The power lead of a small servo motor enters a plastic cap through its front wall. This part seals the lead in that wall. A crimped ring further in takes all pull and twist.
- Datum: the flat gasket under the cap is z 0; x runs inward from the wall's outer face.
- Lead: 7 mm round, along x, its axis at z 5.2.
- Wall: 1.3 mm thick, with an arch open at the bottom. The arch is 9 mm wide at the lead's axis, rounded above it, and its sides flare by 2° toward the foot.
- Pocket behind the wall: x 1.3 to 3.7, 19.4 mm wide, ceiling at z 10.2.
- The cap comes down over lead and bush and closes on the gasket.
- IP65, with oil mist.
- One a motor, 30,000 a year.

The cap closes downward, so I let that stroke do the sealing. The bush is a nitrile rubber block 10.7 mm high in a pocket of 10.2, and the cap presses it by 0.5 mm onto gasket and lead. Rubber hardly shrinks in volume, so the block is only 17.4 mm wide and can spread into the 1 mm left at each side.

The bore is 6.4 mm on a 7 mm lead, which keeps it tight all round before the cap adds its squeeze. The block is 2.2 mm long, a little less than its pocket.

In front, a nose fills the arch in the wall. It follows the arch's shape with 0.15 mm of extra size all round, so no slot stays open beside it.

The bush is compression moulded along its bore and parted at the shoulder behind the nose.

The part in CadQuery (millimetres):

```python
"""Lead bush. The wall's outer face, x 0 in the brief, lies at x -11.2 here; z is the brief's."""

from math import radians, tan
import cadquery as cq

CAP_FRONT = -11.2
CAP_H = 11.5
CAP_WALL = 1.3
CAP_LEAD_H = 5.2
BUSH_NOSE = 9
BUSH_W, BUSH_END, BUSH_BORE, BUSH_SQUEEZE = 17.4, -7.6, 6.4, 0.5


def lean(angle, length):
    return length * tan(radians(angle))


def lead_arch(x, grow=0):
    """The arch in the cap's front wall, which the bush's nose fills."""
    flare = lean(2, CAP_LEAD_H)
    half = BUSH_NOSE / 2 + grow
    return (
        cq.Workplane("YZ")
        .workplane(offset=x)
        .moveTo(-half - flare, 0)
        .lineTo(half + flare, 0)
        .lineTo(half, CAP_LEAD_H)
        .threePointArc((0, CAP_LEAD_H + half), (-half, CAP_LEAD_H))
        .close()
    )


start = CAP_FRONT + CAP_WALL + 0.1
block_h = CAP_H - CAP_WALL + BUSH_SQUEEZE

nose = lead_arch(CAP_FRONT, 0.15).extrude(start - CAP_FRONT)
block = (
    cq.Workplane("YZ")
    .workplane(offset=start)
    .moveTo(0, block_h / 2)
    .rect(BUSH_W, block_h)
    .extrude(BUSH_END - start)
    .edges("|X and >Z")
    .fillet(2)
)
bore = (
    cq.Workplane("YZ")
    .workplane(offset=CAP_FRONT)
    .moveTo(0, CAP_LEAD_H)
    .circle(BUSH_BORE / 2)
    .extrude(-CAP_FRONT)
)

result = block.union(nose).cut(bore)
```
